This housing holds the stator of a 36 V two-pole motor and returns its flux, 0.195 mWb on each side; 200,000 are needed a year, for a 50 mm housing bore in a vibrating tool. Measured rearward from the mounting face, with angles from the brush axis, it mates with a sharp-edged bore for a 17.4 mm pilot 4.7 mm high; M4 screws entering 5 mm on a 29 mm circle at 60, 144, 240 and 324 degrees; a 13 by 4 mm ball bearing starting at -2.2 mm, with a 7 mm sleeve turning ahead of it; and two magnets of 19.95 mm outer radius, 130 degrees wide and 32 mm long, starting at 7.3 mm and centred at 71 and 251 degrees. Behind them a fan blows outward from 41 to 50 mm, four 12.9 mm brush-holder lugs start at 53 mm on the brush axis and square to it, and a 1.5 mm end plate, 41.04 mm across, seats at 64 mm.

One drawn cup of zinc-plated DC01 does everything here, and at this volume the draw tools pay. The wall is 2.5 mm because 0.195 mWb through 2.5 by about 40 mm is already 1.95 T.

The pilot's root is sunk 0.4 mm below the face, so its fillet clears the sharp bore. Inward collars lengthen the M4 threads from 2.5 to 4 mm. The bearing seat has an undercut at its floor, where the reamer runs out, and stakes behind the ring.

Two flutes fix the magnets' angle, and four lanced stops fix their depth. Six windows of 17.2 by 9.2 mm surround the fan; four vents open the front face, which also has a 2 mm hole. Rim notches 13.2 mm wide leave the lugs 0.3 mm of play. The end plate presses into a 41 mm register 2 mm deep, and the 0.5 mm of rim left above it is staked over at four places.

The model, in CadQuery:

```python
"""Can."""

from math import cos, radians, sin
import cadquery as cq

CAN_R, CAN_L, WALL, CAN_CORNER = 22.5, 66, 2.5, 4
BORE_R = CAN_R - WALL
BOSS_R, BOSS_H, BOSS_EDGE, BOSS_BEND, BOSS_HOLE = 8.7, 4.7, 0.7, 1.2, 9  # 775 pilot boss, 17.4 x 4.7
ROOT_W, ROOT_DEPTH = 1.4, 0.4  # the boss's root is coined below the face, which so seats on a sharp bore
FACE_TURN, MOUNT_R, MOUNT_D, MOUNT_SINK = 12, 14.5, 4, 4.4  # 775 mounting face: M4 on a 29 circle
THREAD_L, THREAD_NECK = 4, 5.6  # collars drawn inward; screws may enter 5 mm
MOUNT_ANGLES = [FACE_TURN + a for a in (48, 132, 228, 312)]
VENT_IN, VENT_OUT, VENT_CORNER, VENT_SPANS = 12.2, 16.7, 1.3, (52, 43, 52, 43)
PIN_D, PIN_R, PIN_ANGLE = 2, 16.6, 76
WINDOWS, WINDOW_TURN, WINDOW_W, WINDOW_L, WINDOW_Z, WINDOW_CORNER = 6, -3, 17.2, 9.2, 45.3, 3
NOTCHES, NOTCH_W, NOTCH_Z, NOTCH_CORNER = 4, 13.2, 53, 3
POLE = 71  # middle of the first magnet
DENT_W, DENT_L, DENT_DEPTH = 4.5, 2.8, 1.2
DENT_ANGLES = [POLE + a for a in (-30, 30, 150, 210)]
FLUTE_END = 14  # two flutes in the gap at 161 degrees time the magnets to the notches
MARKS, MARK_TURN, MARK_Z, MARK_SIZE = 10, -9, -1.8, (0.4, 0.4, 1.1)
SEAT_R, SEAT_Z, STAKE_W, STAKE_L = 20.5, 64, 4, 1  # register and stakes for the end plate
MAGNET_Z = 7.3
MAGNET_ARC = 130
BEARING_D = 13
BEARING_W = 4
BEARING_Z, BEARING_SEAT = WALL - BOSS_H, BEARING_D - 0.005  # the front bearing is fixed, in a K6 seat
UNDERCUT_D, UNDERCUT_W = 13.3, 0.6  # the reamer runs out in it, so the ring reaches the floor
PLATE_T = 1.5
UP = (True, True, False)


def polar(r, angle):
    return r * cos(radians(angle)), r * sin(radians(angle))


def sector(inner, outer, span):
    """Part of a ring, centred on x."""
    return (
        cq.Workplane("XY")
        .moveTo(*polar(inner, -span / 2))
        .lineTo(*polar(outer, -span / 2))
        .threePointArc((outer, 0), polar(outer, span / 2))
        .lineTo(*polar(inner, span / 2))
        .threePointArc((inner, 0), polar(inner, -span / 2))
        .close()
    )


def turned(points):
    """A solid of revolution about z from (r, z, corner radius) points."""
    section = cq.Sketch().polygon([p[:2] for p in [*points, points[0]]])
    for r, z, radius in (p for p in points if len(p) == 3):
        section = section.reset().vertices(cq.selectors.NearestToPointSelector((r, z, 0))).fillet(radius)
    return cq.Workplane("XZ").placeSketch(section.reset()).revolve(360, (0, 0, 0), (0, 1, 0))


def about_z(shape, angle):
    return shape.rotate((0, 0, 0), (0, 0, 1), angle)


MOUNT_SPOTS = [polar(MOUNT_R, a) for a in MOUNT_ANGLES]
CUP_OUTSIDE = [(0, -BOSS_H), (BOSS_R, -BOSS_H, BOSS_EDGE), (BOSS_R, ROOT_DEPTH, ROOT_DEPTH), (BOSS_R + ROOT_W / 2, ROOT_DEPTH), (BOSS_R + ROOT_W, 0),
               (CAN_R, 0, CAN_CORNER)]
CUP_INSIDE = [(0, BEARING_Z), (BOSS_R - WALL, BEARING_Z), (BOSS_R - WALL, WALL, BOSS_BEND), (BORE_R, WALL, CAN_CORNER - WALL)]


def flutes(r, start):
    """What the magnets' two side stops displace at radius r. They run out at the can's front corner, so the draw forms them."""
    wedges = cq.Workplane("XY")
    for side in (1, -1):
        wedge = (
            cq.Workplane("XY", origin=(0, 0, start))
            .polyline([(r, 0), (r - DENT_DEPTH, 0), (r - DENT_DEPTH, side * DENT_L / 3), (r, side * DENT_L)])
            .close()
            .extrude(FLUTE_END - start)
        )
        wedges = wedges.add(about_z(wedge, POLE + 90 - side * (90 - MAGNET_ARC / 2)))
    return wedges


def make_can_blank():
    can = turned([*CUP_OUTSIDE, (CAN_R, CAN_L), (SEAT_R, CAN_L), (SEAT_R, SEAT_Z), (BORE_R, SEAT_Z), *CUP_INSIDE[::-1]])
    floor = cq.Workplane("XY", origin=(0, 0, BEARING_Z))
    can = can.cut(floor.circle(BEARING_SEAT / 2).extrude(BOSS_H))
    can = can.cut(cq.Workplane("XY", origin=(0, 0, BEARING_Z)).circle(UNDERCUT_D / 2).extrude(UNDERCUT_W))
    can = can.cut(flutes(CAN_R, 0))
    can = can.union(flutes(BORE_R, WALL))
    can = can.cut(cq.Workplane("XY").circle(BOSS_HOLE / 2).extrude(CAN_L, both=True))
    can = can.union(cq.Workplane("XY").pushPoints(MOUNT_SPOTS).circle(THREAD_NECK / 2).extrude(THREAD_L))
    for k, span in enumerate(VENT_SPANS):
        vent = sector(VENT_IN, VENT_OUT, span).extrude(WALL).edges("|Z").fillet(VENT_CORNER)
        can = can.cut(about_z(vent, FACE_TURN + 90 * k))
    # sunk from the front face, so the plane looks down and its x and y are swapped
    can = (
        can.copyWorkplane(cq.Workplane("YX"))
        .pushPoints([(y, x) for x, y in MOUNT_SPOTS])
        .cskHole(MOUNT_D, MOUNT_SINK, 90)
    )
    can = can.cut(cq.Workplane("XY").pushPoints([polar(PIN_R, PIN_ANGLE)]).circle(PIN_D / 2).extrude(CAN_L, both=True))
    window = (
        cq.Workplane("XY", origin=(0, 0, WINDOW_Z))
        .box(CAN_R + 1, WINDOW_W, WINDOW_L, centered=(False, True, True))
        .edges("|X")
        .fillet(WINDOW_CORNER)
    )
    for k in range(WINDOWS):
        can = can.cut(about_z(window, WINDOW_TURN + k * 360 / WINDOWS))
    notch = (
        cq.Workplane("XY", origin=(0, 0, CAN_L))
        .box(CAN_R + 1, NOTCH_W, 2 * (CAN_L - NOTCH_Z), centered=(False, True, True))
        .edges("|X")
        .fillet(NOTCH_CORNER)
    )
    for k in range(NOTCHES):
        can = can.cut(about_z(notch, k * 360 / NOTCHES))
    return can


def dent(r):
    return (
        cq.Workplane("XZ", origin=(r, 0, MAGNET_Z))
        .polyline([(0, 0), (-DENT_DEPTH, 0), (-DENT_DEPTH, -DENT_L / 3), (0, -DENT_L)])
        .close()
        .extrude(DENT_W / 2, both=True)
    )


proud = CAN_L - SEAT_Z - PLATE_T
can = make_can_blank()
# The magnets' end stops are lanced into the mandrel that stakes the bearing, before the magnets go in; a maker's press has cams for it
for angle in DENT_ANGLES:
    can = can.cut(about_z(dent(CAN_R), angle)).union(about_z(dent(BORE_R), angle))
can = can.union(  # stakes behind the bearing
    cq.Workplane("XY", origin=(0, 0, BEARING_Z + BEARING_W))
    .polarArray(BEARING_SEAT / 2, 0, 360, NOTCHES)
    .box(STAKE_L, STAKE_W / 2, 0.4, centered=UP)
)
can = can.cut(  # stake marks round the bearing
    cq.Workplane("XY", origin=(0, 0, MARK_Z))
    .polarArray(BOSS_R, MARK_TURN, 360, MARKS)
    .box(*MARK_SIZE)
)
# rim staked over the end plate
can = can.union(
    cq.Workplane("XY", origin=(0, 0, CAN_L - proud))
    .polarArray(SEAT_R - STAKE_L / 2, 45, 360, NOTCHES)
    .box(STAKE_L + 0.2, STAKE_W, proud, centered=UP)
)
can = can.cut(
    cq.Workplane("XY", origin=(0, 0, CAN_L - proud))
    .polarArray(SEAT_R + STAKE_L, 45, 360, NOTCHES)
    .box(STAKE_L, STAKE_W, proud, centered=UP)
)

result = can
```
